- One of four small seats on which a drone's camera gimbal floats. 800 a year.
- It hangs at the lower end of a 5 mm post with an M3 thread, centred on the seat.
- Three hollow silicone balls stand on it and carry the gimbal's plate above. Each is 11 across and 9 high. Its neck is made for a 5 mm hole in a 2 mm plate.
- The balls' centres lie 12 from the post's axis, 120° apart.
- The gimbal's plate has a 9 mm hole round the post.
- Load: a quarter of about 0.63 kg, so 1.5 N at rest.
- If a ball tears, the gimbal must not fall.

The balls settle the thickness: their necks grip a 2 mm plate, so I rout the disc from 2 mm phenolic laminate. It is light, doesn't rust, and at 1.5 N needs no more strength.

The diameter is 36. A ball reaches 12 + 5.5 = 17.5 from the centre, so it rests wholly on the disc, and 3.5 of material remain outside each hole. The balls have 9.8 between them and can bulge without touching.

Three 5 mm holes take the necks, and a 3.4 hole takes the post's screw. Because the disc lies under the gimbal's plate, the weight squeezes the balls instead of pulling at their lips. At 36 mm the disc is also far wider than the 9 mm hole above it. With every ball torn, the plate would only drop onto it.

The model, in FreeCAD:

```python
"""Damper disc."""

import math
import FreeCAD as App
import Part
from FreeCAD import Vector

CLEAR = {2: 2.4, 2.2: 2.6, 2.5: 2.9, 3: 3.4, 4: 4.5, 5: 5.3}  # clearance holes
PLATE_T = 2
DISC_D = 36
DAMPER_R = 12
DAMPER_NECK = 5


def polar(radius, angle):
    return radius * math.cos(math.radians(angle)), radius * math.sin(math.radians(angle))


def holes(points, diameter):
    """Round cutters through the plate."""
    return [Part.makeCylinder(diameter / 2, PLATE_T + 2, Vector(x, y, -1)) for x, y in points]


DISC_DAMPERS = [polar(DAMPER_R, 120 * k) for k in range(3)]

disc = Part.makeCylinder(DISC_D / 2, PLATE_T)
disc = disc.cut(holes(DISC_DAMPERS, DAMPER_NECK) + holes([(0, 0)], CLEAR[3]))

result = disc
Part.show(result)
```
